- Lower half of a clamp that holds a drone's water inlet pipe under its boom. Datum: pipe axis, in the plane where the clamp's halves meet.
- Pipe: stainless, 12 mm outside, in a slit rubber liner 1.5 mm thick. The liner's flanges are 18 mm apart and keep it in place.
- Upper half: flat face 35 mm wide and 18 mm long, with M4 inserts, 6 mm deep, 12 mm to each side of the axis. It has the matching half bore, 14.4 mm across.
- Load: the hose pulls down with 34 N, 111 mm behind the rear clamp. The front clamp is 125 mm ahead of the rear one, so the rear cap carries about 64 N.
- The pipe must neither slip nor be scratched.
- Vibration, water, 0 to 50 °C.
- 120 a year, two on each aircraft.

Sixty-four newtons is little for a clamp this size, so the sizes come from the liner and the screws.

The half bore matches the upper one at 14.4 mm. With the liner in place the pipe measures 15 mm, so the rubber is squeezed from 1.5 to 1.2 mm. The two halves then meet solid, and a tighter screw can't crush the liner or work loose as the rubber settles.

The cap is 18 mm long, to fit between the liner's flanges, and 35 mm wide like the upper half. At 12 mm thick it keeps 4.8 mm of nylon under the pipe. The screw holes are counterbored to leave 6 mm, so an M4 × 12 fills the 6 mm insert and its head is sunk.

It is sintered PA12, like many small parts that can share a build, and needs no tool.

The part in build123d (millimetres):

```python
"""Saddle cap."""

from build123d import *

CLEAR = {3: 3.4, 4: 4.5, 5: 5.5}
PIPE_D = 12
SADDLE_L = 18
SADDLE_W = 35
SADDLE_SCREW_Y = 12
SADDLE_CAP_T = 12
SADDLE_SEAT = 6
X = Vector(1, 0, 0)
Z = Vector(0, 0, 1)
ON_FACE = (Align.CENTER, Align.CENTER, Align.MIN)


def facing(at, along):
    return Location(Plane(at, z_dir=along))


def boss(d, at, along, length, mode=Mode.ADD):
    with Locations(facing(at, along)):
        Cylinder(d / 2, length, align=ON_FACE, mode=mode)


def hole(d, at, along, depth):
    boss(d, at, along, depth, Mode.SUBTRACT)


def cross_hole(d, at, along, length):
    hole(d, Vector(at) - along * (length / 2), along, length)


def both(half):
    return -half, half


LINER_T = 1.5
SADDLE_BORE = PIPE_D + 2 * 0.8 * LINER_T  # the cap seats solid, and squeezes the liner by a fifth

with BuildPart() as part:
    with BuildSketch():
        RectangleRounded(SADDLE_L, SADDLE_W, 3)
    extrude(amount=-SADDLE_CAP_T)
    cross_hole(SADDLE_BORE, (0, 0, 0), X, SADDLE_L)
    for y in both(SADDLE_SCREW_Y):
        hole(CLEAR[4], (0, y, 0), -Z, SADDLE_CAP_T)
        hole(8.5, (0, y, -SADDLE_SEAT), -Z, SADDLE_CAP_T)

result = part.part
```
